Hull side of the hinge on which a drone's arm folds. x runs outward along the arm's axis, z along the hinge pin; mm.

- Hull socket: bore 22.2 from x -46.5 to its end face at x -26, about 30 across. This part is glued in, and M3 screws come through the hull from both ±y at x -35.
- Hinge pin: dowel 5 x 22 at x 0, y 6, fixed in this part.
- The arm's tongue, with its springs, fills 16 along z and presses outward with 680 N on each side, round the pin. It swings 112 degrees toward +y and, unfolded, stops against a floor at x -12. The arm's full diameter starts at x 12.
- A lock sleeve of bore 28 slides over from outside, back to x -19.2. It hooks on two 3 x 6 grooved pins at x -15, on +z and -z, tips 15.7 from the axis.
- A foam ring, 36 x 28, behind the sleeve needs a face at x -24.
- A wire harness runs along the axis.
- Load: 45 N of lift, 290 out.
- Outdoors, wet; 480 a year.

Almost every interface is round about one axis, so this is a turned piece in 6061-T6, slotted afterwards and anodised.

The spigot is 22 across with a 15 mm bore for the harness. At the hull's end face it carries 45 N × 316 mm = 14.2 N m over 819 mm³: 17 MPa. Its 3.5 mm wall takes the M3 threads. A flange, 35 across and 2 thick, covers the hull's end and backs the foam ring.

The body is 27.9 across, 0.1 less than the sleeve. A 16 mm slot runs back to x -12, where its floor is the arm's stop. The cheeks end at x 7, 5 mm short of the arm's shoulder. A 0.6 mm chamfer at the mouth leads the springs in. They bend each cheek at the slot's floor with 680 N × 12 mm = 8.2 N m over 66 mm³: 123 MPa, under half of the alloy's yield of about 276 MPa. They also spread the mouth by about 0.09 mm, nearly all of the sleeve's play, so try a sleeve on the first assembled hinge.

The pin holes are reamed in line to 4.97 for a press fit. The holes for the lock pins are blind, so that pins driven home stand at the right height; 2.2 mm of wall stays between them and the bore.

The part in build123d (millimetres):

```python
"""Hinge fork."""

from build123d import *

CUT = Mode.SUBTRACT
SIDES = (1, -1)  # +z, -z
PIN_Y = 6
PIN_D = 5
KNUCKLE = 12
FORK_GAP = 16
WIRE_BORE = 15
PIN_GRIP = 0.03
FORK_SEAT = -26
FORK_END = -46
FORK_SCREW_X = -35
LUG_X = -15
LUG_TIP = 15.7
LUG_L = 6
FORK = [(21, FORK_END), (22, FORK_END + 0.5), (22, FORK_SEAT), (35, FORK_SEAT), (35, -24), (27.9, -24), (27.9, 6.5), (26.9, 7)]


def block(x0, x1, y0, y1, z0, z1, mode=Mode.ADD, at=Location()):
    add(at * Pos(min(x0, x1), min(y0, y1), min(z0, z1)) * Solid.make_box(abs(x1 - x0), abs(y1 - y0), abs(z1 - z0)), mode=mode)


def rod(d, a, b, mode=Mode.ADD, at=Location()):
    way = Vector(b) - Vector(a)
    add(at * Solid.make_cylinder(d / 2, way.length, Plane(a, z_dir=way)), mode=mode)


def posts(d, points, z0, z1, mode=Mode.ADD, at=Location()):
    add([at * Pos(x, y, z0) * Solid.make_cylinder(d / 2, z1 - z0) for x, y in points], mode=mode)


def half_section(outside, bore=0, along=Axis.Z):
    """The sketch that a turned piece is revolved from; bore is a diameter or an outline."""
    inside = bore if isinstance(bore, list) else [(bore, outside[0][1]), (bore, outside[-1][1])]
    corners = [(d / 2, h) if along == Axis.Z else (h, d / 2) for d, h in outside + inside[::-1]]
    with BuildSketch(Plane.XZ) as section:
        Polygon(*corners, align=None)
    return section.sketch


def mirrored_outline(plane, half):
    with BuildSketch(plane) as outline:
        Polygon(*[(x, -y) for x, y in half], *half[::-1], align=None)
    return outline.sketch


with BuildPart() as fork:
    revolve(half_section(FORK, WIRE_BORE, Axis.X), Axis.X)
    block(-KNUCKLE, KNUCKLE, -20, 20, -FORK_GAP / 2, FORK_GAP / 2, CUT)
    posts(PIN_D - PIN_GRIP, [(0, PIN_Y)], -15, 15, CUT)
    extrude(mirrored_outline(Plane.XZ, [(FORK[-1][1] - 0.6, FORK_GAP / 2), (FORK[-1][1], FORK_GAP / 2 + 0.6)]), 20, both=True, mode=CUT)  # lead-in for the disc springs
    for s in SIDES:  # blind, so that the pins stand at their height
        rod(3, (LUG_X, 0, s * (LUG_TIP - LUG_L)), (LUG_X, 0, s * 15), CUT)
    rod(3, (FORK_SCREW_X, -12, 0), (FORK_SCREW_X, 12, 0), CUT)

result = fork.part
```
